Gripper sensors plug into two small blocks on a swivel body, 600 blocks a year. Each carries two three-pole M8 flange sockets and covers the circuit board soldered to them.

Distances run forward from the drive housing's face, and sideways from the swivel axis. The block sits on the floor of a wedge-shaped pocket, 10.5 mm deep, with a right-angled corner at 46.7 mm and its open side at 1.5 mm. M3 threads lie at 6 mm, ±23 mm. In the floor is a wiring well, a wedge 35 mm wide from 5.2 mm to a corner at 31 mm, which must be sealed to IP65.

Each socket has an M8 × 0.5 thread 4.7 mm long, a 10 mm hexagon outside and a ring nut 11 × 2 mm inside. The board, 1.6 mm thick, hangs 5 mm below the sockets' seat. Coolant is present; plugging is by hand.

The block is a lid with a room for the board, so I give that room the well's outline and put a 3.2 mm wall round it, widened to 9.5 mm at both ends for the screws. A groove 1.5 mm wide and 0.75 mm deep in the middle of the rim takes an O-ring of 1 mm cord. The M3 screws stand outside the ring and need no seal of their own. The sockets' 8.1 mm holes open into the room inside it, so each socket is set in anaerobic sealant, on its thread and under its hexagon.

The socket sets the roof: 2.5 mm leaves 2.2 mm of its thread for the 2 mm nut. At 11.5 mm high, the block stands 1 mm out of the pocket, and the board hangs inside with room for its plugs toward the well. The sockets are 17 mm apart, which leaves 6 mm between the nuts, but only 0.5 mm between each nut and the room's slanted wall, so the tubular key that tightens them must be no wider than the nut's own 11 mm. Screw heads sink 3.6 mm.

It is milled from 6061-T6 flat bar, open side first, and black anodised against coolant.

The part in FreeCAD (millimetres):

```python
"""Socket block, drawn in its place on the swivel body.

X = 0 is the drive housing's face, and forward is -X. Y and Z are measured from the swivel axis.
The open side looks down, and its rim lies on the pocket's floor at Z = 21.5.
"""

import math
import FreeCAD as App
import Part
from FreeCAD import Vector

ROOT2 = math.sqrt(2)
NZ = Vector(0, 0, -1)
BOTH = (1, -1)
RING_SEAT = 0.75  # depth for an O-ring of 1 mm cord
POCKET_Z = 21.5  # the pockets' floors
BLOCK_TOP, BLOCK_BASE, BLOCK_TIP, BLOCK_APEX, BLOCK_END_Y = 33, -2, -33, -35.5, 27
BLOCK_SCREW_X, BLOCK_SCREW_Y, BLOCK_SCREW_SEAT = -6, 23, (6, 3.6)
BLOCK_EDGE = 0.25
BLOCK_WALL, BLOCK_ROOF, BLOCK_ROOM_Y, BLOCK_ROOM_R = 3.2, 2.5, 17.5, 3.2
BLOCK_GROOVE_W = 1.5
SOCKET_X, SOCKET_Y, SOCKET_HOLE = -14, 8.5, 8.1
SCREW_HOLE = 3.4
LEAD = 0.25  # chamfer at the mouth


def prism(corners, height):
    """A prism that stands on the pocket's floor, from corners (u, v)."""
    points = [Vector(u, v, POCKET_Z) for u, v in corners]
    return Part.Face(Part.makePolygon(points + points[:1])).extrude(Vector(0, 0, height))


def block_shape(inset, end_y, pointed=False):
    """The socket block's outline, set in from its outside."""
    apex, base, tip = BLOCK_APEX + inset * ROOT2, BLOCK_BASE - inset, BLOCK_TIP + inset
    nose = [(apex, 0)] if pointed else [(tip, tip - apex), (tip, apex - tip)]
    return [(base, -end_y), (base, end_y), (apex + end_y, end_y), *nose, (apex + end_y, -end_y)]


def around_room(out, height):
    """A prism with the rounded outline of the board's room, so far further out."""
    body = prism(block_shape(BLOCK_WALL - out, BLOCK_ROOM_Y + out, pointed=True), height)
    upright = [e for e in body.Edges if e.BoundBox.ZLength > height / 2]
    return body.makeFillet(BLOCK_ROOM_R + out, upright)


block = prism(block_shape(0, BLOCK_END_Y), BLOCK_TOP - POCKET_Z)
top_edges = [e for e in block.Edges if e.BoundBox.ZMin > BLOCK_TOP - 0.01]
block = block.makeChamfer(BLOCK_EDGE, top_edges)

# room for the board
block = block.cut(around_room(0, BLOCK_TOP - BLOCK_ROOF - POCKET_Z))

# O-ring groove in the rim
groove = around_room((BLOCK_WALL + BLOCK_GROOVE_W) / 2, RING_SEAT)
groove = groove.cut(around_room((BLOCK_WALL - BLOCK_GROOVE_W) / 2, RING_SEAT))
block = block.cut(groove)

for s in BOTH:
    # screw holes
    at = Vector(BLOCK_SCREW_X, s * BLOCK_SCREW_Y, BLOCK_TOP)
    seat_d, seat_depth = BLOCK_SCREW_SEAT
    block = block.cut(Part.makeCylinder(seat_d / 2, seat_depth, at, NZ))
    block = block.cut(Part.makeCylinder(SCREW_HOLE / 2, BLOCK_TOP - POCKET_Z + 1, at, NZ))

    # socket holes
    at = Vector(SOCKET_X, s * SOCKET_Y, BLOCK_TOP)
    block = block.cut(Part.makeCylinder(SOCKET_HOLE / 2, BLOCK_ROOF + 1, at, NZ))
    block = block.cut(Part.makeCone(SOCKET_HOLE / 2 + LEAD, SOCKET_HOLE / 2, LEAD, at, NZ))

result = block.removeSplitter()
Part.show(result)
```
